This cover closes the electronics bay in a spraying drone's nose against rain, sun and washing, and carries two satellite antennas on M8 studs; 300 are needed a year. From the centre plane, the rail tops and the outside of the bay's back wall, the tray below has its rim 1 mm down, under a gasket 1.5 mm thick that is to be squeezed to 1 mm, with corners 169 mm out at the wall, 142 mm out and 102 mm ahead, and 77 mm out and 148 mm ahead, all rounded by 7 mm; M3 screws come up through it 124 mm out and 19 mm ahead, and 108 mm out and 81 mm ahead, on both sides. The antennas stand 146 mm out, 15 mm behind and 39 mm up, the cover also shields the cable entries behind the bay, and the tank begins 87 mm behind the wall.

ASA keeps its strength and colour in sunlight, and a thin hood of this size suits injection moulding. The wall is 2 mm throughout. The sides lean inward by 1.5 degrees or more, so the part leaves a mould that opens straight up and down.

The rim follows the tray and then runs on over the rails to 81 mm behind the wall, 6 mm short of the tank, and so covers the cable entries. A rib across the inside stands over the back wall to close the bay there. Rounded by only 1 mm, like the rib's other roots, the corner between rib and side wall would reach past the tray's rounded corner and leave a hole at each end, about 2 mm long and 0.7 mm wide. So these two corners are filled on the bay's side, from the roof down to the rim, and the flat across each lies at least 1.3 mm in over the gasket.

Four bosses take the screws in heat-set M3 inserts. Their feet reach 1 mm below the rim and land on the tray, so they and not the screws' torque set the gasket at 1 mm. The bosses are cored nearly to the roof to lessen sink marks. Some will still show on the roof, as the draft thickens the rib to 3.1 mm there and the bosses' walls to as much as 2.8 mm, on a 2 mm wall, and on the sides, where the filled corners are about 5 mm thick; they harm only the looks.

Each antenna has a flat shoulder with an 8.4 mm hole, and a fairing runs forward from it. Outside edges are rounded by 7 mm.

CAD program (CadQuery, mm):

```python
"""Nose cover. x = 0 is the centre plane, the rail tops lie at z = 605 and the outside of the bay's back wall at y = -295; ahead is -y."""

import math
import cadquery as cq

BOTH = (1, -1)


def sin(degrees):
    return math.sin(math.radians(degrees))


def cos(degrees):
    return math.cos(math.radians(degrees))


ARM_Z = 570
RAIL_H = 70
RAIL_TOP = ARM_Z + RAIL_H / 2
WALL = 2
SHELL_ROUND, SHELL_BLEND = 7, WALL / 2  # the covers' edges; their inside corners, and the roots of ribs and bosses
NOSE_FLANK = (172, -285)
NOSE_CHEEK = (141, -398)
NOSE_FRONT = -443
NOSE_BULKHEAD = -295
TRAY_TOP = RAIL_TOP - 1
NOSE_LUMPS = [
    [(*NOSE_FLANK, RAIL_TOP, -15, 3), (*NOSE_CHEEK, RAIL_TOP, -55, 3), (0, NOSE_FRONT, RAIL_TOP, -90, 3), (182, 0, RAIL_TOP, 0, 3), (0, -214, RAIL_TOP, 90, 1.5), (0, 0, 644, 0, 90), (0, -325, 644, -90, 78), (0, 0, 570, 0, -90)],
    [(146, -312, 644, -16, 30), (0, -312, 655, -90, 76), (0, -309, 644, 90, 8), (0, -414, 626, -90, 30),  # the fairings that run forward from the antennas
     (NOSE_FLANK[0] - 5, NOSE_FLANK[1], RAIL_TOP, -15, 3), (NOSE_CHEEK[0] - 8, NOSE_CHEEK[1], RAIL_TOP, -55, 3), (0, 0, 590, 0, -90)],
    [(106, -253, 698, -11, 24), (0, NOSE_FRONT + 1, RAIL_TOP, -90, 4), (NOSE_CHEEK[0] - 2, NOSE_CHEEK[1], RAIL_TOP, -55, 4), (0, -246, 698, 90, 12), (0, -253, 699, -90, 81), (0, -440, 648, -90, 64), (0, 0, 575, 0, -90)],
]
NOSE_SCREWS = [(side * x, y) for side in BOTH for x, y in ((124, -314), (108, -376))]
ANTENNA_AT = (146, -280, 644)
BELOW_RIM = cq.Workplane("XY", origin=(0, 0, RAIL_TOP)).rect(1000, 1000).extrude(-200).val()


def lump(facets, radius, inset=0):
    """A convex body with rounded edges between facets; with inset, the room inside a wall of that thickness."""
    core = cq.Workplane("XY", origin=(0, 0, 500)).box(2000, 2000, 2000)
    for x, y, z, bearing, rise in facets:
        normal = cq.Vector(cos(bearing) * cos(rise), sin(bearing) * cos(rise), sin(rise))
        for side in BOTH if abs(normal.x) > 1e-6 else (1,):
            way = cq.Vector(side * normal.x, normal.y, normal.z)
            facet = cq.Plane(origin=cq.Vector(side * x, y, z) - way * radius, normal=way)
            core = core.cut(cq.Workplane(facet).rect(6000, 6000).extrude(6000))
    shells = core.solids().val().shell([], radius - inset, kind="arc").Shells()
    return cq.Solid.makeSolid(max(shells, key=lambda shell: shell.Area()))


def new_middles(bodies, combined):
    """The middles of the edges that arose when bodies were combined."""
    edges = cq.Compound.makeCompound(combined.Edges())
    fresh = edges.cut(*[edge for body in bodies for edge in body.Edges()])
    return [edge.positionAt(0.5) for edge in fresh.Edges()]


def edges_at(body, middles):
    edges = [(edge, edge.positionAt(0.5)) for edge in body.Edges()]
    return [edge for edge, own in edges if any((own - middle).Length < 0.001 for middle in middles)]


def blended(body, others, radius):
    """Bodies joined one after another, each seam rounded."""
    for other in others:
        joined = body.fuse(other).clean().Solids()[0]
        seam = new_middles([body, other], joined)
        body = joined.fillet(radius, edges_at(joined, seam)).Solids()[0]
    return body


def hood(lumps, inset):
    """What stands of these lumps above the rails; the wall runs evenly round each valley."""
    first, *others = (lump(facets, SHELL_ROUND, inset) for facets in lumps)
    body = blended(first, others, SHELL_BLEND + inset)
    return body.cut(BELOW_RIM).clean().Solids()[0]


def hollow(room, rim, ribs):
    """What ribs and bosses leave of the room in a hood. Their roots are rounded, but not the ends of the bosses' bores."""
    left = room.cut(*ribs).clean()
    roots = [middle for middle in new_middles([room, *ribs], left) if middle.z > rim + WALL]
    return [
        space.fillet(SHELL_BLEND, edges_at(space, roots)) if space.Volume() > room.Volume() / 10 else space
        for space in left.Solids()
    ]


def insert_bosses(points, bottom, room, d=4, seat=4):
    """Cored bosses that reach up through a hood's roof, each with the seat of a threaded insert"""
    bosses = []
    for x, y in points:
        line = cq.Edge.makeLine(cq.Vector(x, y, bottom), cq.Vector(x, y, bottom + 200))
        roof = max(hit.Z for hit in line.intersect(room).Vertices()) - bottom
        cored = roof - 0.5
        rows = [
            (d + 3.6, 0), (d + 3.6 + 0.022 * (roof + 9), roof + 9), (0, roof + 9),
            (0, cored), (d - 0.02 * cored, cored), (d, seat), (d, 0),
        ]
        boss = (
            cq.Workplane("XZ")
            .polyline([(size / 2, z) for size, z in rows])
            .close()
            .revolve(360, (0, 0, 0), (0, 1, 0))
            .translate((x, y, bottom))
        )
        bosses.append(boss.val())
    return bosses


def bulkhead():
    """The rib that closes the avionics bay"""
    section = [(NOSE_BULKHEAD + y, RAIL_TOP + z) for y, z in ((-0.4, 0), (-1.8, 0), (-2.8, 100), (0.6, 100))]
    return cq.Workplane("YZ", origin=(-200, 0, 0)).polyline(section).close().extrude(400).val()


def bay_corners():
    """They fill the corners between rib and side walls, which would reach past the tray's rounded ones, and lean in with the walls."""
    points = [(161.5, NOSE_BULKHEAD - 1), (168, NOSE_BULKHEAD - 1), (168, NOSE_BULKHEAD - 8.5)]
    section = cq.Wire.makePolygon([cq.Vector(x, y, TRAY_TOP) for x, y in points], close=True)
    corner = cq.Solid.extrudeLinear(section, [], cq.Vector(-2.8, -0.5, 50))
    return [corner, corner.mirror("YZ")]


def nose_inside():
    """The cover's hollows, and the feet of its bosses, which stand proud of the rim."""
    room = hood(NOSE_LUMPS, WALL)
    bosses = insert_bosses(NOSE_SCREWS, TRAY_TOP, room)
    corners = bay_corners()
    spaces = [space.cut(*corners).clean().Solids()[0] for space in hollow(room, RAIL_TOP, [bulkhead(), *bosses])]
    return spaces, [boss.intersect(BELOW_RIM).Solids()[0] for boss in bosses]


antenna_holes = (
    cq.Workplane("XY", origin=(0, 0, ANTENNA_AT[2]))
    .pushPoints([(side * ANTENNA_AT[0], ANTENNA_AT[1]) for side in BOTH])
    .circle(8.4 / 2)
    .extrude(-WALL)
)

skin, (spaces, feet) = hood(NOSE_LUMPS, 0), nose_inside()
cover = skin.cut(*spaces).fuse(*feet).clean()

result = cq.Workplane(obj=cover).cut(antenna_holes)
```
